Front block of a 50 mm bore air cylinder: 10 bar, -29 to +82 °C, 1,200 a year, within 80 mm square. Origin: axis at the tube face; depths run forward; port side up, seen from the tube.

- Tube: 63.5 square, held by four M8 rods on a 46.5 square, 16 deep, 10 kN each.
- Gasket: rim 54.3, clamped to 2 thick. Its back is open to trapped air between diameters 33 and 41.
- A 25 spigot enters 20 deep through a 24.7 x 3.5 O-ring, which shuts against the block.
- Rod 20. Bush 23 x 20, flange 30 x 1.5. Lip seal 32 x 7 ahead of it.
- Front: disc 55.94 x 3.8, two M4 screws 44.5 apart; four M8 x 40 studs on a 49 square, 22 proud, on 6 mm balls.
- G1/4: 6 left, 15.5 deep.
- Needle: 9 right, 8 deep; 3 mm seat 13.5 up. Its M8 x 0.75 retainer's flange sits 29.25 up, over a 7 x 1 O-ring.

The stack along the axis sets the length: 4 mm for the disc, 9.5 for the seal and bush flange, 20 for the bush and 30 for the spigot's well, plus 0.5, make 64 mm. The block is 6061-T6, sawn from a 68.5 mm extruded bar, milled and anodised. Gasket recess and bush seat are bored in one set-up, so that tube and rod share an axis.

Behind the O-ring a land 25.5 mm wide and 2 mm long leaves 0.25 mm a side round the spigot, which keeps the ring out of the gap. Beyond it the bore opens to 27.5 mm to give the port's air room.

A 2.5 mm hole leads trapped air from the recess to the needle's chamber. The point of the 7.2 mm chamber drill forms the needle's seat. The stud holes also end in a drill point, where the ball centres itself and the stud jams. The tie rod threads are 19 mm deep, so the rods don't bottom at 16.

CAD program (FreeCAD, mm):

```python
"""Head."""

import math
import FreeCAD as App
import Part
from FreeCAD import Vector

EDGE = 0.5  # edge break
POINT = 140  # drill point angle
BLOCK, BLOCK_CORNER = 68.5, 5.8
PANEL_W, PANEL_DEPTH = 41, 0.5  # sunk field between the corner strips
FLUTE_W, FLUTE_DEPTH = 3.6, 0.4  # along each corner, on the tube too
HEAD_L = 64
TOP = BLOCK / 2 - PANEL_DEPTH  # port face above the axis
LEAD, LEAD_ANGLE = 0.6, 30  # lead-in for the lip seals
M8 = 8
M8_DRILL = 6.8
TIE_SQUARE = 46.5
TIE_TAP, TIE_DRILL = 19, 22
STUD_SQUARE = 49
STUD_L = 40
STUD_OUT = 22
BALL_D, STUD_TAP = 6, 20.5
BALL_AT = STUD_L - STUD_OUT + BALL_D / 2
STUD_APEX = BALL_AT + BALL_D / 2 / math.sin(math.radians(POINT / 2))  # the ball lies in the drill's point
LOCATOR_D = 56
LOCATOR_SEAT = 4
SCREW_SPAN = 44.5
M4 = 4
M4_DRILL = 3.3
SCREW_TAP = 9.5
SCREW_DRILL = 12
GLAND_D = 32
GLAND_L = 9.5
BUSH_D = 23
BUSH_WALL = 1.5
RECESS_D, RECESS_DEPTH = 54, 2
PORT_X = -6
PORT_Z = -15.5
PORT_D = 13.16
PORT_DRILL_D, PORT_TAP, PORT_DRILL = 11.8, 13, 29.5
WELL_D = 25.5
HEAD_WELL = 30
LAND_L, AIRWAY_D, AIRWAY_L = 2, 27.5, 18  # a close land backs the cushion O-ring; behind it the air has room
NEEDLE_X, NEEDLE_Z, POCKET_D, POCKET_DEPTH = 9, -8, 10, 4.5
RETAINER_DRILL_D = 7.2
RETAINER_TAP = 15.7
RETAINER_NECK_L = 2
NECK_SEAT_D = 8.5
NECK_LEAD = 0.3
SEAT_D, SEAT_Y, SEAT_DRILL, BLEED_D, BLEED_Y = 3, 13.5, 26, 2.5, 16.5
CHAMBER_DEPTH = TOP - SEAT_Y - (RETAINER_DRILL_D - SEAT_D) / 2 / math.tan(math.radians(POINT / 2))  # the drill's point makes the seat

UP, DOWN = Vector(0, 0, 1), Vector(0, 0, -1)
PORT_SIDE = Vector(0, 1, 0)


def tan(degrees):
    return math.tan(math.radians(degrees))


def point_l(d):
    return d / 2 / tan(POINT / 2)


def square(side, z):
    return [Vector(x * side / 2, y * side / 2, z) for x, y in ((1, 1), (-1, 1), (-1, -1), (1, -1))]


def turned(points, outward, profile):
    """Bodies turned from (radius, height) points, standing at the given points with their height along outward."""
    outline = [Vector(r, 0, h) for r, h in profile]
    face = Part.Face(Part.makePolygon(outline + outline[:1]))
    body = face.revolve(Vector(0, 0, 0), UP, 360)
    bodies = []
    for point in points:
        placed = body.copy()
        placed.Placement = App.Placement(point, App.Rotation(UP, outward))
        bodies.append(placed)
    return Part.makeCompound(bodies)


def tapped(points, outward, d, depth, drill_d, drill_depth):
    """Blind tapped holes with the drill's point, down from the given points."""
    return turned(points, outward, [
        (0, 0),
        (d / 2, 0),
        (d / 2, -depth),
        (drill_d / 2, -depth),
        (drill_d / 2, -drill_depth),
        (0, -drill_depth - point_l(drill_d)),
    ])


def groove(radius, width, depth, angle, length):
    """A groove along the +x side, with its flanks at the given angle."""
    outer = width / 2
    inner = outer - 2 * depth / tan(angle)
    outline = Part.makePolygon([
        Vector(radius + depth, -outer, 0),
        Vector(radius + depth, outer, 0),
        Vector(radius - depth, inner, 0),
        Vector(radius - depth, -inner, 0),
        Vector(radius + depth, -outer, 0),
    ])
    return Part.Face(outline).extrude(Vector(0, 0, -length))


def fluted_square(side, corner, length):
    body = Part.makeBox(side, side, length, Vector(-side / 2, -side / 2, -length))
    corners = [e for e in body.Edges if abs(e.tangentAt(e.FirstParameter).z) > 0.9]
    body = body.makeChamfer(corner, corners)
    flute = groove((side - corner) / math.sqrt(2), FLUTE_W + 2 * FLUTE_DEPTH, FLUTE_DEPTH, 45, length)
    for angle in (45, 135, 225, 315):
        body = body.cut(flute.rotated(Vector(0, 0, 0), UP, angle))
    return body


def end_block(length, well):
    """The block with its gasket recess, spigot well, port and needle holes. The face toward the tube is z = 0, and the port face is +y."""
    block = fluted_square(BLOCK, BLOCK_CORNER, length)
    panel = groove(BLOCK / 2, PANEL_W + PANEL_DEPTH, PANEL_DEPTH, 60, length)
    for angle in (0, 90, 180, 270):
        block = block.cut(panel.rotated(Vector(0, 0, 0), UP, angle))

    airway_top = -RECESS_DEPTH - LAND_L
    recess = Part.makeCylinder(RECESS_D / 2, RECESS_DEPTH, Vector(0, 0, 0), DOWN)
    bore = Part.makeCylinder(WELL_D / 2, well, Vector(0, 0, 0), DOWN)
    airway = Part.makeCylinder(AIRWAY_D / 2, AIRWAY_L, Vector(0, 0, airway_top), DOWN)
    block = block.cut(recess).cut(bore).cut(airway)

    port = Vector(PORT_X, TOP, PORT_Z)
    block = block.cut(tapped([port], PORT_SIDE, PORT_D, PORT_TAP, PORT_DRILL_D, PORT_DRILL))

    needle = turned([Vector(NEEDLE_X, TOP, NEEDLE_Z)], PORT_SIDE, [
        (0, 0),
        (POCKET_D / 2, 0),
        (POCKET_D / 2, -POCKET_DEPTH),
        (NECK_SEAT_D / 2 + NECK_LEAD, -POCKET_DEPTH),
        (NECK_SEAT_D / 2, -POCKET_DEPTH - NECK_LEAD / tan(LEAD_ANGLE)),
        (NECK_SEAT_D / 2, -POCKET_DEPTH - RETAINER_NECK_L),
        (M8 / 2, -POCKET_DEPTH - RETAINER_NECK_L),
        (M8 / 2, -RETAINER_TAP),
        (RETAINER_DRILL_D / 2, -RETAINER_TAP),
        (RETAINER_DRILL_D / 2, -CHAMBER_DEPTH),
        (SEAT_D / 2, SEAT_Y - TOP),
        (SEAT_D / 2, -SEAT_DRILL),
        (0, -SEAT_DRILL - point_l(SEAT_D)),
    ])
    bleed = Part.makeCylinder(BLEED_D / 2, -NEEDLE_Z, Vector(NEEDLE_X, BLEED_Y, 0), DOWN)
    return block.cut(needle).cut(bleed)


head = end_block(HEAD_L, HEAD_WELL)
ties = square(TIE_SQUARE, 0)
head = head.cut(tapped(ties, UP, M8, TIE_TAP, M8_DRILL, TIE_DRILL))

studs = square(STUD_SQUARE, -HEAD_L)
head = head.cut(tapped(studs, DOWN, M8, STUD_TAP, M8_DRILL, STUD_APEX - point_l(M8_DRILL)))

gland_end = LOCATOR_SEAT + GLAND_L
gland = turned([Vector(0, 0, -HEAD_L)], DOWN, [
    (0, 0),
    (LOCATOR_D / 2 + EDGE, 0),
    (LOCATOR_D / 2, -EDGE),
    (LOCATOR_D / 2, -LOCATOR_SEAT),
    (GLAND_D / 2 + LEAD, -LOCATOR_SEAT),
    (GLAND_D / 2, -LOCATOR_SEAT - LEAD / tan(LEAD_ANGLE)),
    (GLAND_D / 2, -gland_end),
    (BUSH_D / 2 + BUSH_WALL, -gland_end),  # clears the bend of the flange
    (BUSH_D / 2, -gland_end - BUSH_WALL),
    (BUSH_D / 2, -HEAD_L),
    (0, -HEAD_L),
])
head = head.cut(gland)

screws = [Vector(0, y, LOCATOR_SEAT - HEAD_L) for y in (-SCREW_SPAN / 2, SCREW_SPAN / 2)]
head = head.cut(tapped(screws, DOWN, M4, SCREW_TAP, M4_DRILL, SCREW_DRILL))

result = head.removeSplitter()
Part.show(result)
```
